- Closes the front of a gripper's drive housing against dust (IP54), and comes off to reach the hoses. 60 are needed a year.
- Datum: middle of the top edge; x sideways, depth down, in mm.
- Sits in a recess 5 deep between two corner posts at x ±190, flush with them.
- Lower edge follows the housing floor: 207 deep from the posts in to x ±142, then rising to 155 deep at x ±45, and level between.
- M4 threads behind it: x 0 and ±136 at 7.5 deep; x ±184 at 35 and 130; x ±146 at 198; x ±32 at 146.
- Two Ø25 shafts turn at x ±167, 158 deep, in Ø37 seals set flush in the wall behind.
- Outside, each shaft carries a jaw lever on a Ø56 clamping hub, which starts 50 in front of the panel.
- A sensor bracket's two M5 screws pass through to the wall at x 160 and 180, 190 deep.
- Carries no load but the clamping of its own M4 screws.

The panel only has to stay flat and keep dust out, so it is a laser-cut 5052 sheet, powder coated, with no folds. A 5 mm sheet fills the recess and doesn't bow between the eleven M4 screws, which pull it onto a film of sealant.

The sides stop 0.3 mm short of the posts, to let the panel drop in. The lower edge copies the floor's arch, so nothing hangs into the space below.

The shaft holes are Ø38. That clears the Ø37 seals, which can be pressed in from outside with the cover in place. The sensor bracket's screws pass below the shaft hole, where the sheet is cut away, and reach the wall behind without clamping the panel.

The panel has to come off to reach the hoses, and closed Ø38 holes can't pass the Ø56 hubs on the shafts: both front jaw levers would have to come off first. So the sheet below both shaft holes is cut away: all that lies deeper than 158 mm and beyond x ±153. The cut's edge clears the Ø25 shafts by 1.5 mm, and the panel comes forward out of its recess and lifts off over them. It keeps its eleven M4 screws. From x ±153 out to the posts its lower edge thus ends 158 mm deep, not 207; the wall behind the cut is closed, and keeps the dust out there.

The sensor bracket's two spacers stand on the wall, and the bracket's designer is asked to make them 15 mm long instead of 10. That keeps the bracket 10 mm in front of the panel, which lifts off behind it.

The part in CadQuery (millimetres):

```python
"""Front cover, lying on its inner face: depth runs along -y, and z points out of the housing."""

import cadquery as cq

BOTH = (1, -1)
CLEARANCE = {4: 4.5, 5: 5.5, 6: 6.6, 8: 9}
HALF_X = 210
HEIGHT = 207
CORNER_R = 20
PLATE_T = 15
COVER_T = 5
SEAM = 0.3
EAR_X = HALF_X - CORNER_R
ARCH_Z, ARCH_TOP_X, ARCH_FOOT_X = -155, 45, 142
RIM_Z = -PLATE_T / 2
FACE_RIM_X = (-136, 0, 136)
FACE_SCREWS = [(s * x, z) for s in BOTH for x, z in ((184, -35), (184, -130), (146, -198), (32, -146))]
SHAFT_HOLE_D = 38
JAW_X = 167
JAW_Z = -158
SHAFT_CUT_X = 153  # no sheet beyond this below the shafts, so that the panel lifts off over them

FACE_COVER_SCREWS = FACE_SCREWS + [(x, RIM_Z) for x in FACE_RIM_X]


def make_front_cover():
    edge = [(ARCH_TOP_X, ARCH_Z), (ARCH_FOOT_X, -HEIGHT), (SHAFT_CUT_X, -HEIGHT), (SHAFT_CUT_X, JAW_Z), (EAR_X - SEAM, JAW_Z), (EAR_X - SEAM, 0)]
    return (
        cq.Workplane("XY")
        .polyline(edge + [(-x, z) for x, z in reversed(edge)])
        .close()
        .extrude(COVER_T)
        .faces(">Z")
        .workplane(origin=(0, 0, 0))
        .pushPoints(FACE_COVER_SCREWS)
        .hole(CLEARANCE[4])
        .pushPoints([(JAW_X, JAW_Z), (-JAW_X, JAW_Z)])
        .hole(SHAFT_HOLE_D)
    )


result = make_front_cover()
```
